- One of two side plates of a hook that hangs a climbing robot on a 45 mm rung. 32 a year; hands and feet both use them, on both sides.
- Datum: hook pivot, x toward the ladder, y up. Rung centre (67, 68).
- Pivot bush: 12 mm outside, 6 mm long with its 1 mm flange.
- Loaded, the hook must not swing open. With the limb lifted 20 mm it swings back 35°.
- Plastic saddles, 10 mm thick and 14.5 mm deep radially, are screwed to the outer face with M4 at (90.4, 89.1) and (54.2, 96.8) and bear on the rung: 105 N each, at 45° up and toward the wall.
- M4 posts join the plates at (−17, 100) and (−23, 14).
- M3 screws: solenoid (0, ±13), terminal box there or at (2, 83) and (2, 109), rung sensor (22, 68).
- Cover: M4 at (−3, 122) or (25, 122), 6 mm peg at (−5, 60).

Every hook needs two plates, and the positions for hand, foot, left and right don't clash. One plate therefore carries all the holes and serves everywhere.

It is 5 mm thick, the length of the bush behind its flange. The throat has a 26 mm radius about the rung's centre, so only the saddles touch. The lip ends 20° above the rung's middle on the wall side. The line from pivot through rung centre leaves the rung at 45°, so the lip is past it and load can't swing the hook open.

At the lip the band is 12 mm deep. If all 105 N bore at its very end, the band would see about 20 MPa in its plane and 12 more from sideways bending, as the saddle bears 7.5 mm outside the plate's middle. Those 32 MPa are little for aluminium. I choose 7075-T6 for its hard M3 and M4 threads in 5 mm of plate.

The outline, two lightening holes and the peg's hole are lasered, the other holes drilled, those for M3 and M4 threads tapped and the bush's bore reamed. Then it is tumbled and anodised.

CAD program (OpenSCAD, mm):

```openscad
// Hook plate.

$fn = 96;

M4_CLEAR = 4.5;  // clearance hole
LIMB_Y = -67;
SEAT = [-LIMB_Y, 68];  // the rung's centre, ahead of and above a hook's pivot
HOOK_T = 5;
HOOK_LOBE = 19;
HOOK_TOP = 130;
HOOK_IN_R = 26;
HOOK_OUT_R = 38;
HOOK_LIP = 20;  // the lip ends 20 degrees above the rung's middle, past dead centre
LIP_IN_FILLET = 2;
LIP_OUT_FILLET = 3;
BUSH_D = 12;
STOP_POST = [-17, 100];
SPRING_POST = [-23, 14];
SADDLE_ARC = 116;
SADDLE_MID = HOOK_LIP + SADDLE_ARC / 2;
SADDLE_BOLT_R = 31.5;
SADDLE_BOLT_ARC = 36;
SADDLE_BOLTS = [for (way = [1, -1]) polar(SADDLE_BOLT_R, SADDLE_MID + way * SADDLE_BOLT_ARC, SEAT)];
SOLENOID_BOLTS = [[0, 13], [0, -13]];
SENSOR_BOLT = [22, 68];
BOOT_BOLT = [-3, 122];
HAND_BOLT = [25, 122];
PEG = [-5, 60];
PEG_D = 6;
WRIST_JUNCTION = [2, 96];  // midway between the terminal box's screws on a hand; on a foot the box sits over the pivot
JUNCTION_BOLTS = [for (p = SOLENOID_BOLTS) WRIST_JUNCTION + p];
eps = 0.01;

function polar(r, angle, centre = [0, 0]) = centre + r * [cos(angle), sin(angle)];

// Points along an arc from angle a to angle b.
function arc(r, a, b, centre = [0, 0]) =
    let (n = max(2, ceil(abs(b - a) * $fn / 360)))
    [for (i = [0 : n]) polar(r, a + (b - a) * i / n, centre)];

// Rounds the outer corner p of a counterclockwise outline, between its neighbours.
function rounded(before, p, after, r) =
    let (
        u = (before - p) / norm(before - p),
        v = (after - p) / norm(after - p),
        half = acos(u * v) / 2,
        centre = p + (u + v) / norm(u + v) * r / sin(half),
        start = atan2(-u[1], -u[0]) - 90
    )
    arc(r, start, start + 180 - 2 * half, centre);

module discs(d, at = [[0, 0]]) {
    for (p = at) translate(p) circle(d = d);
}

// Round holes through the plate.
module bore(d, at = [[0, 0]]) {
    translate([0, 0, -eps])
        linear_extrude(HOOK_T + 2 * eps) discs(d, at);
}

module hook_outline() {
    // centres of the lip's two fillets, seen from the rung
    in_r = HOOK_IN_R + LIP_IN_FILLET;
    in_angle = HOOK_LIP + asin(LIP_IN_FILLET / in_r);
    out_r = HOOK_OUT_R - LIP_OUT_FILLET;
    out_angle = HOOK_LIP + asin(LIP_OUT_FILLET / out_r);

    corners = [
        polar(HOOK_OUT_R, 60, SEAT),
        [34, HOOK_TOP],
        [-12, HOOK_TOP],
        STOP_POST + [-8, 2],
        SPRING_POST + [-7, -3],
        polar(HOOK_LOBE, 200)
    ];
    radii = [20, 8, 20, 8];

    difference() {
        polygon(concat(
            arc(HOOK_LOBE, 200, 340),
            arc(HOOK_IN_R, 160, in_angle, SEAT),  // throat
            arc(LIP_IN_FILLET, in_angle + 180, HOOK_LIP + 270, polar(in_r, in_angle, SEAT)),
            arc(LIP_OUT_FILLET, HOOK_LIP - 90, out_angle, polar(out_r, out_angle, SEAT)),
            arc(HOOK_OUT_R, out_angle, 60, SEAT),  // crown
            [for (i = [0 : 3]) each rounded(corners[i], corners[i + 1], corners[i + 2], radii[i])]
        ));
        discs(16, [WRIST_JUNCTION]);
        discs(18, [[3, 37]]);
        discs(PEG_D, [PEG]);
    }
}

module hook_plate() {
    difference() {
        linear_extrude(HOOK_T) hook_outline();
        bore(BUSH_D);
        bore(M4_CLEAR, [STOP_POST, SPRING_POST]);
        bore(4, concat([BOOT_BOLT, HAND_BOLT], SADDLE_BOLTS));
        bore(3, concat(SOLENOID_BOLTS, JUNCTION_BOLTS, [SENSOR_BOLT]));
    }
}

hook_plate();
```
